Under the bolted joint of a 600 V bus duct lies an earthed steel floor. Insulate it, so that at least 15 mm of creepage separates the joint's live plates from bare earthed metal.

Datum: x from the duct's middle, y from the end of the inner casing, z from the steel floor.

- Floor: ends at y 100. Nuts stand on it, with their nearest edges at x ±42.
- Live plates: lower edges at z 8, from y 10 to 90, outermost faces at x ±30.5.
- Insulating barriers between and beside the plates: five, each 3 mm thick, lower edges at z 1.0 and straight for 42 mm to each side of the bolt.

The joint slides in and out over this part from the far end. When its bolt is tightened with 68 N m the joint tries to turn, and the barriers' edges then bear on the part with at most 68 / 0.042 = 1,620 N. They may turn by 0.3° at most. Dry indoor use; one per section, 2,000 a year.

A flat sheet does both jobs here: it lengthens the path to the steel and forms the stop for the joint. GPO-3, a glass-polyester laminate, resists tracking and is hard enough for the barriers' edges. It is punched from sheet backed with 0.05 mm transfer tape and stuck to the floor, which needs no holes through the insulation. A laser would char the edges, and carbon conducts.

Thickness follows from the stop. With 0.8 mm of laminate on 0.05 mm of tape, 0.15 mm remains below the barriers. They slide in freely, yet touch after a turn of 0.15 / 42 rad, or 0.20°.

The liner is 80 mm wide. From a live plate a leakage path runs 7 mm down a barrier and at least 9.5 mm across the liner, 16.5 mm in all. The nuts stay 2 mm clear of its edges. Lengthwise it covers the whole 100 mm from the casing to the end of the floor, which puts 10 mm of liner beyond the plates at each end. Its corners are rounded to 1 mm.

The part in OpenSCAD (millimetres):

```openscad
// Floor liner. It lies on the bottom panel under the pack, from the casing to the far end.

$fn = 96;

LENGTH = 288;  // to the floor's far end; this and CASING_END count from a zero 188 before the brief's
CORNER_R = 1;  // of small blanks
FLOOR_LINER_W = 80;  // 15 of creepage from the splice plates to the steel
FLOOR_LINER_T = 0.8;
CASING_END = 188;

// A rectangle between two values on each axis.
module patch(us, vs, radius = 0) {
    translate([us[0], vs[0]])
        offset(r = radius)
            offset(delta = -radius)
                square([us[1] - us[0], vs[1] - vs[0]]);
}

function about(middle, size) = [middle - size / 2, middle + size / 2];

linear_extrude(FLOOR_LINER_T)
    patch(about(0, FLOOR_LINER_W), [0, LENGTH - CASING_END], CORNER_R);
```
